- Sets two arc magnets in a small DC motor's can: their distance from the front and their angle to the brushes.
- Datum: motor axis; z = 0 at the can's inner shoulder, magnets toward +z.
- Can: 34 mm bore beyond the shoulder, 34.3 before it.
- Magnets: 34 mm outside, 24 inside, 125° of arc, to start at z = 13.5 and be centred on ±y.
- Front cap: its spigot ends at z = -1.0 and has a notch, 3.1 mm wide and open to z = -2.4, at -x.
- Brush gear fills the middle to 15.25 mm radius; two M3 tie screws pass at (±13.8, 0).
- Goes into the can from the front and is glued, before the magnets, which are glued in from the back and then magnetised in place.
- Up to 120 °C, with vibration. We need 20,000 a year.

The brushes only work well if the magnets face them squarely, so one piece sets both the depth and the angle. It is a ring, moulded in PA6-GF30, which is non-magnetic and stays stiff when hot.

The ring fits the can with 0.05 mm of play and rises 13.5 mm from the shoulder, so the magnets simply stand on it. Two prongs run on for 10 mm and fill the 55° gaps between the magnets, with half a degree to spare on each side. A 0.8 mm rim rests on the shoulder, inside the 1 mm that the front cap leaves free. The shoulder stops the ring only toward the magnets; against their push it is held by its glue, so the rim must be kept up against the shoulder until that has set.

The tie screws reach a radius of 15.3 mm, so the bore is 30.8 mm at its narrowest. With the draft, that leaves a wall of 1.4 in the ring and 1.2 at the prongs' tips. A single key, 3 mm wide and 1.4 long, enters the cap's notch; with only one, the ring cannot go in half a turn out. Bore and outside have 0.6° of draft.

The model, in CadQuery:

```python
"""Magnet holder. Z = 0 is the can's shoulder. The magnets stand on its ring, between its prongs; its one key sets them in line with the brushes."""

import math
import cadquery as cq

SEAM = 57.5
PLATE = 5
TUBE_START = SEAM + PLATE
EDGE = 0.3  # broken edges and lead-ins
MOULD_DRAFT = 0.6


def polar(origin, radius, angle):
    return origin[0] + radius * math.cos(math.radians(angle)), origin[1] + radius * math.sin(math.radians(angle))


MOTOR_PAD, MOTOR_GASKET = 1.5, 1
FRONT_CAP_LENGTH = 6.5
MOTOR_FACE = TUBE_START + MOTOR_PAD + MOTOR_GASKET
CAN_START = MOTOR_FACE + FRONT_CAP_LENGTH + MOTOR_GASKET
CAN_BORE = 34
CAN_SEAT_DEPTH = 3
SPIGOT_D = 34.25
CARD_D = 31.4
MAGNET_START = 89
MAGNET_ARC = 125
HOLDER_START = CAN_START + CAN_SEAT_DEPTH
HOLDER_BORE, HOLDER_RIM, HOLDER_PRONG, HOLDER_PLAY = 30.8, 0.8, 10, 0.05
KEY_WIDTH = 3
KEY_LENGTH = 1.4


def rise(height, angle):
    return height * math.tan(math.radians(angle))


bore, outside, height = HOLDER_BORE / 2, (CAN_BORE - HOLDER_PLAY) / 2, MAGNET_START - HOLDER_START

holder = (
    cq.Workplane("YZ")
    .polyline([
        (bore + rise(HOLDER_RIM + height, MOULD_DRAFT), -HOLDER_RIM), (SPIGOT_D / 2, -HOLDER_RIM), (SPIGOT_D / 2, 0), (outside, 0),
        (outside - rise(height + HOLDER_PRONG, MOULD_DRAFT), height + HOLDER_PRONG), (bore + rise(HOLDER_PRONG, MOULD_DRAFT), height + HOLDER_PRONG), (bore, height),
    ])
    .close()
    .revolve(360, (0, 0, 0), (0, 1, 0))
)

for turn in (90, 270):
    magnet_gap = (
        cq.Workplane("XY", origin=(0, 0, height))
        .polyline([(0, 0), *[polar((0, 0), CAN_BORE, turn + k * (MAGNET_ARC + 1) / 2) for k in (-1, 0, 1)]])
        .close()
        .extrude(HOLDER_PRONG, taper=-2)
    )
    holder = holder.cut(magnet_gap)

key = (
    cq.Workplane("XY", origin=(0.1 - outside, 0, -HOLDER_RIM - KEY_LENGTH))
    .box(outside - CARD_D / 2 - 0.25, KEY_WIDTH, KEY_LENGTH, centered=(False, True, False))
    .faces("<Z").edges("|X").chamfer(EDGE)
)

result = holder.union(key)
```
